A wearer's back rests against the upright plate of a powered walking frame, and this is the soft layer between them. It lies on a 3 mm board and under a 1 mm leather cover whose front edge is rounded to 6 mm. Measured from the hip axis, with x across and y up, the cover's outline has corners at (±141, 36), (±141, 155), (±132, 245), (±112, 298) and (±52, 359), each with a 24 mm radius; the board is 1 mm smaller all round. Six nut flanges, 15 mm across, stand 1.1 mm proud of the board at (±40, 68), (±122, 126) and (±36, 344). Up to 320 N presses on the top of the plate as the hips drive. Board, soft layer and cover together may be 20 mm thick, and 50 are needed a year.

The pad has to spread 320 N and hide six steel flanges. I cut it from 12 mm foam sheet, flat, in one piece. Over the flanges 10.9 mm of foam is left, and with board and leather the cushion comes to 16 mm, inside the 20 allowed.

If only the part above y = 298 carries the load, that is about 83 cm², so the pressure is 320 / 8300 = 0.04 MPa. The foam's grade must be chosen so that it does not bottom out there.

The outline follows the cover's, 6 mm inside it. That leaves the rounded edge of the leather free of foam, so a square-cut sheet fits without trimming its corners. The flanges at (±122, 126) reach x = 129.5 and the foam reaches 135. Those at (±36, 344) lie nearest the edge: they reach y = 351.5 and the foam 353. So all six stay covered, but the top pair by only 1.5 mm, and the foam's top edge must be cut and glued to within 1 mm of its place. A cut sheet needs no mould, which suits 50 a year.

The part in OpenSCAD (millimetres):

```openscad
// Back pad.

$fn = 96;

PAD_SIDE = [[141, 36], [141, 155], [132, 245], [112, 298], [52, 359]];
PAD_T = 15;
BACKING_T = 3;
PAD_R = 24;
PAD_INSET = 6;

function both_sides(side) = concat(
    side,
    [for (k = [len(side) - 1 : -1 : 0]) [-side[k][0], side[k][1]]]
);

module pad_outline(by = 0) {
    offset(r = PAD_R - by)
        offset(delta = -PAD_R)
            polygon(both_sides(PAD_SIDE));
}

module back_pad() {
    translate([0, 0, BACKING_T])
        linear_extrude(height = PAD_T - BACKING_T)
            pad_outline(PAD_INSET);
}

back_pad();
```
